The floor of a clean-air workspace is also the table of a seated user, whose forearms rest on its front edge. Depths run forward from the filter wall; heights are above the room's floor.

- Working surface at 730 mm, within 15, between side walls 1,300 mm apart.
- Four channels run from wall to wall, centred at depths 92, 224, 356 and 488. Their rims, 100 mm wide overall, lie at height 728.8. The front channel's face is at depth 523 and its crown at height 665.
- The walls' front edges lean 7°: depth 571 at height 730, 579 at height 665. Knees pass below.
- A perforated screen hangs at depth 19, its edge at height 731. Behind it, the space up to depth 17.8 and height 741.8 is free. Spills must not reach the filter wall.
- Silicone holds the sheet on the channels' rims and seals it to the side walls and the filter wall.
- 500 N anywhere.
- Water, 70% ethanol, ultraviolet light, 10 to 40 °C.
- 600 a year.

Spills, ethanol and daily wiping fall on this surface, so it is polished 304 with no coating to wear through. At 600 a year, one laser-cut blank and standard bending tools suit it. The channels carry the load, which lets the sheet be 1.2 mm.

The front edge is bent round a 20 mm inside radius, so forearms rest on a curve. From there the sheet follows the walls' 7° lean down to height 665 and turns back 55 mm. It stops 1 mm short of the front channel, so no cut edge faces the knees.

At the rear the sheet rises 10 mm, then runs back 16 mm to the filter wall. This lip stops liquid that passes under the screen, and stays 1.8 mm below the screen's stiffener.

A width of 1,299 mm leaves 0.5 mm at each wall, which the silicone closes, so no spill runs round the lip's ends. The surface overhangs the front channel's rim by 33 mm, and 500 N on that edge is still to be tested.

The part in OpenSCAD (millimetres):

```openscad
// Worktop. The filter wall is at y = -158 and the user sits at -y; z is the height above the room's floor.

$fn = 96;

WIDTH = 1460;
DEPTH = 737;
WALL = 80;
INSIDE = WIDTH - 2 * WALL;
BASE = 665;
WORKTOP = 730;
SLOPE = 7;  // of the front, degrees
T = 1.2;  // sheet
R = 1.2;  // inner bend radius
NOSE_R = 20;
UPSTAND = 10;  // the worktop's spill lip behind the screen
UPSTAND_Y = -174;
CHANNEL_Y = [-250, -382, -514, -646];
CHANNEL_W = 70;
SEAT = -158;

function front(z) = -DEPTH + (z - BASE) * tan(SLOPE);

function unit(v) = v / norm(v);
function left(u) = [-u.y, u.x];

// The line through the points, moved d to its left.
function beside(points, d) =
    let (
        n = len(points) - 1,
        normals = [for (i = [0 : n - 1]) left(unit(points[i + 1] - points[i]))]
    )
    [for (i = [0 : n])
        let (u = normals[max(i - 1, 0)], v = normals[min(i, n - 1)])
        points[i] + (u + v) * d / (1 + u * v)];

// The face of the sheet at depth d, with its bends as arcs.
function bent(points, d, t, radii) =
    let (p = beside(points, d), last = len(p) - 1)
    [
        p[0],
        for (i = [1 : last - 1])
            let (
                u = unit(p[i] - p[i - 1]),
                v = unit(p[i + 1] - p[i]),
                heading = atan2(u.y, u.x),
                turn = atan2(u.x * v.y - u.y * v.x, u * v),
                s = sign(turn),
                r = radii[i - 1] + (s > 0 ? t - d : d),
                centre = p[i] - u * r * tan(abs(turn) / 2) + left(u) * s * r,
                steps = ceil($fn * abs(turn) / 360)
            )
            for (k = [0 : steps])
                let (a = heading + turn * k / steps)
                centre + s * r * [sin(a), -cos(a)],
        p[last]
    ];

// A sheet bent along the points, with the metal on their left.
module folded(points, length, radii, t = T) {
    outside = bent(points, 0, t, radii);
    inside = bent(points, t, t, radii);
    rotate([90, 0, 90])
        linear_extrude(length, center = true)
            polygon(concat(outside, [for (i = [len(inside) - 1 : -1 : 0]) inside[i]]));
}

lip = [[SEAT, WORKTOP + UPSTAND], [UPSTAND_Y, WORKTOP + UPSTAND], [UPSTAND_Y, WORKTOP]];
nose = [
    [front(WORKTOP), WORKTOP],
    [-DEPTH, BASE],
    [CHANNEL_Y[3] - CHANNEL_W / 2 - 1, BASE]  // returned to 1 mm short of the front channel
];

folded(concat(lip, nose), INSIDE - 1, radii = [R, R, NOSE_R, R]);
```
